On a spraying drone the satellite receiver must see the sky over the canopy and stand away from the power leads. A mast lifts it above one arm.

Heights are from the top of the boss that carries the mast.
- Below: a boss of 12 × 13 mm with two rounded edges, which leave a flat top of 12 × 11 mm, and an M6 thread, 14 mm deep.
- Above: a seat with a 12 mm hub and an M6 thread right through its 9 mm height. The receiver on it is 15 mm high and weighs 45 g.
- The canopy's crown is at 47 mm. The seat's underside should be well above it, but no higher than 180 mm, for the van.
- Handling load: a 20 N sideways knock at the receiver's middle.
- The receiver's 3 mm cable is tied to the mast.
- Outdoors, wet with spray. 500 a year.

A mast 82 mm long puts the seat 35 mm above the canopy's crown. The knock acts 82 + 9 + 7.5 = 98.5 mm above the boss, so it bends the foot with 2 N m.

The weakest section is the relief behind the lower thread, 4.5 mm across. If it took all the bending, it would see 1,970 / 8.9 = 220 MPa. That leaves little in 6061, so the mast is turned from 7075. The 8 mm shaft itself sees only about 35 MPa.

The foot widens to 12 mm, the boss's full thickness, so that the tightened joint bears on a broad face. It overhangs the flat by only 0.5 mm at each rounded edge. It is 5 mm high and tapers into the shaft over the next 5 mm. An M6 stud, 8 mm long, is turned on each end, so there are no loose studs. The upper one ends 1 mm below the seat's top face and cannot push the receiver off.

No spanner could tighten a mast that is round all over, and a joint done up by fingers on an 8 mm shaft can shake loose in flight. So the shaft has two flats, 7 mm across and 8 mm long, just above the taper. A spanner on them tightens the mast in its boss, and holds it while the seat is screwed on. The knock stresses the shaft there to just under 40 MPa, which is still little.

The model, in CadQuery:

```python
"""Mast."""

import cadquery as cq

MAST_D = 8
MAST_L = 82
STUD_L = 8
MAST_FOOT_D, MAST_FOOT_H = 12, 5
FLATS_ACROSS, FLATS_L, FLATS_Z = 7, 8, 2 * MAST_FOOT_H + 1  # for a spanner, just above the taper
MAST_STUD = [(4.5, 0), (4.5, 2), (6, 2), (6, STUD_L - 0.7), (4.6, STUD_L)]  # M6 with its relief


def half_section(outside):
    """What is revolved to give a round piece."""
    points = [(0, outside[0][1]), *[(d / 2, z) for d, z in outside], (0, outside[-1][1])]
    return cq.Workplane("XZ").polyline(points).close()


part = half_section([
    *[(d, -z) for d, z in MAST_STUD[::-1]],
    (MAST_FOOT_D, 0),
    (MAST_FOOT_D, MAST_FOOT_H),
    (MAST_D, 2 * MAST_FOOT_H),
    (MAST_D, MAST_L),
    *[(d, MAST_L + z) for d, z in MAST_STUD],
]).revolve(360, (0, 0), (0, 1))

flats = (
    cq.Workplane("XY", origin=(0, 0, FLATS_Z))
    .pushPoints([(0, s * (FLATS_ACROSS + MAST_D) / 2) for s in (1, -1)])
    .box(MAST_D, MAST_D, FLATS_L, centered=(True, True, False))
)

result = part.cut(flats)
```
